The battery of a street delivery robot, 28 kg and 520 × 230 × 220 mm, slides in from the robot's flank and rests across two steel sills, each 30 mm wide, whose centres lie 115 mm either side of the middle. It needs a carrier welded to those sills, 25 a year, that guides it in, holds it by its four M8 threads (200 mm from the middle along its length, 70 mm across) and withstands 3 g on rough paving. Both ends of the carrier also hold the robot's side covers, whose inner faces stand 305 mm from the middle and whose M6 screws lie 82 mm either side of the centreline, 15 mm below the sill tops; spray reaches it from below.

The battery enters lengthwise, so the carrier may have walls along its sides but none at its ends. I fold it from one piece of 2 mm S235, laser-cut, welded to the sills and coated with the frame.

Lips 35 mm high run along both sides. They guide the battery with 3 mm of room on each side, and make the sheet a channel that is stiff where it overhangs the sills. At 3 g it carries 28 × 9.81 × 3 = 824 N.

Each end turns down by 28 mm, with its outer face 305 mm from the middle. There it meets the side cover, and 9 mm holes take rivet nuts for the M6 screws.

Four more 9 mm holes pass the battery's screws from below. They lie outside the sills, where a driver can reach them. The middle has a 130 mm hole.

The model, in CadQuery:

```python
"""Battery tray. x runs along the battery, and z = 0 is the floor's top face, 2 above the sill tops."""

import cadquery as cq

SHEET, BEND_R = 2, 2
BAY_HALF, BAY_FLANGE_HALF, BAY_FLANGE_H, BAY_SCREW_Y, BAY_SCREW_DROP = 305, 100, 28, 82, 17
TRAY_HALF = 120
TRAY_LIP = 35
RIVET_NUT = {6: (9, 14), 8: (11, 17)}  # outside diameter and length by thread
BATTERY_SCREW = (200, 70)
CLEAR = {3: 3.4, 4: 4.5, 5: 5.5, 6: 6.6, 8: 9, 10: 11, 12: 13}
SIDES = (1, -1)


def four(x, y):
    return [(sx * x, sy * y) for sx in SIDES for sy in SIDES]


def folded(plane, half, base, end, radius=BEND_R, t=SHEET):
    """The section of a bent sheet: base is the web's outer face, and both flanges reach to end."""
    side = 1 if end > base else -1
    bend = radius + t
    inner = half - t
    web = base + side * t
    tangent = base + side * bend
    return (
        cq.Workplane(plane)
        .moveTo(-half, end)
        .lineTo(-half, tangent)
        .tangentArcPoint((-half + bend, base), relative=False)
        .lineTo(half - bend, base)
        .tangentArcPoint((half, tangent), relative=False)
        .lineTo(half, end)
        .lineTo(inner, end)
        .lineTo(inner, tangent)
        .tangentArcPoint((half - bend, web), relative=False)
        .lineTo(-half + bend, web)
        .tangentArcPoint((-inner, tangent), relative=False)
        .lineTo(-inner, end)
        .close()
    )


BAY_HOLES = [(sy * BAY_SCREW_Y, -BAY_SCREW_DROP) for sy in SIDES]
BAY_FLAT = BAY_HALF - BEND_R - SHEET


def bay_flanges():
    """The floor strip with its down-turned ends, which take the side covers."""
    strip = folded("XZ", BAY_HALF, 0, -BAY_FLANGE_H).extrude(BAY_FLANGE_HALF, both=True)
    bores = cq.Workplane("YZ").pushPoints(BAY_HOLES).circle(RIVET_NUT[6][0] / 2).extrude(BAY_HALF + 1, both=True)
    return strip.cut(bores)


floor_holes = (
    cq.Workplane("XY")
    .pushPoints(four(*BATTERY_SCREW))
    .circle(CLEAR[8] / 2)
    .pushPoints([(0, 0)])
    .circle(130 / 2)
    .extrude(2 * SHEET, both=True)
)

tray = (
    bay_flanges()
    .union(folded("YZ", TRAY_HALF, -SHEET, TRAY_LIP).extrude(BAY_FLAT, both=True))
    .cut(floor_holes)
)

result = tray
```
